- Right side wall of the housing round a dispensing head that travels along a bridge. One per machine, 200 a year.
- Datum: y rearward from the bridge's front, z from the bench.
- Welded to a wrap-round sheet that forms front and top: outer faces at y -68 and z 694, outer corner radius 13.5. Below z 480 the front is cut back 15 from this wall, and there is no seam: the ribs of the head's vertical slide run there, 1.5 inside the wall. The housing's rear is at y 68, its lower end at z 360.
- Screwed to the edge of a back plate: M3 threads at y -22, z 405 and 490. That plate's rear face is at y -16.
- The bridge's top is at z 510. A cable chain lies on it from y 22 to 66, up to z 528. From y 48 back, leads come out of the bridge and arch over; stay above z 545 there.
- Three leads leave through this wall near y 3, z 585. The largest plug is 24 x 10; a rubber grommet with a 25 bore for a 32 hole suits it.

The outline follows what the head passes. Below the bridge's top the wall is 52 mm deep and ends level with the back plate's rear face, 16 mm ahead of the bridge. Above z 533 it runs back over the beam, 5 mm clear of the cable chain. From y 48 on it steps up to z 553, over the arching leads.

It is flat 1.5 mm steel, cut by laser. Bending it out of the wrap-round sheet would mean folding three ways at one corner; a flat wall welded along the edge is simpler. Its front upper corner has the same 13.5 mm radius, so the seam can be dressed flush before painting.

The lead hole is 32 mm. The plug's rounded section measures about 24.4 mm across its corners, if they are rounded by 3 mm, and passes the 25 mm bore. Two 3.4 mm holes take the screws into the back plate.

CAD program (CadQuery, mm):

```python
"""Right cheek."""

import cadquery as cq

T = 1.5  # sheet of the covers
HOOD_HALF, HOOD_DEEP, HOOD_Z, HOOD_R, HOOD_LOW = 48, 68, 694, 13.5, 360
HOOD_STEPS = ((48, 553), (-16, 533))
HOOD_IN = HOOD_HALF - T
TOOL_GROMMET_AT, TOOL_GROMMET = (3, 585), (32, 25)  # the camera lead's moulded plug goes through it
CHEEK_SCREW_Z = (405, 490)
SPINE_BACK = -16
SPINE_FRONT = -28
SPINE_MID = (SPINE_BACK + SPINE_FRONT) / 2
CLEAR = {3: 3.4, 4: 4.5, 5: 5.5, 6: 6.6, 8: 9, 10: 11}

CHEEK_SPOTS = [(SPINE_MID, z) for z in CHEEK_SCREW_Z]


def cheek(x):
    (y1, z1), (y2, z2) = HOOD_STEPS
    return (
        cq.Workplane("YZ", origin=(x, 0, 0))
        .polyline([(-HOOD_DEEP, HOOD_LOW), (y2, HOOD_LOW), (y2, z2), (y1, z2), (y1, z1), (HOOD_DEEP, z1), (HOOD_DEEP, HOOD_Z), (-HOOD_DEEP, HOOD_Z)])
        .close()
        .extrude(T)
        .edges("|X and <Y and >Z")
        .fillet(HOOD_R)
        .pushPoints(CHEEK_SPOTS)
        .circle(CLEAR[3] / 2)
        .cutBlind(T)
    )


side = cheek(HOOD_IN).pushPoints([TOOL_GROMMET_AT]).circle(TOOL_GROMMET[0] / 2).cutBlind(T)

result = side
```
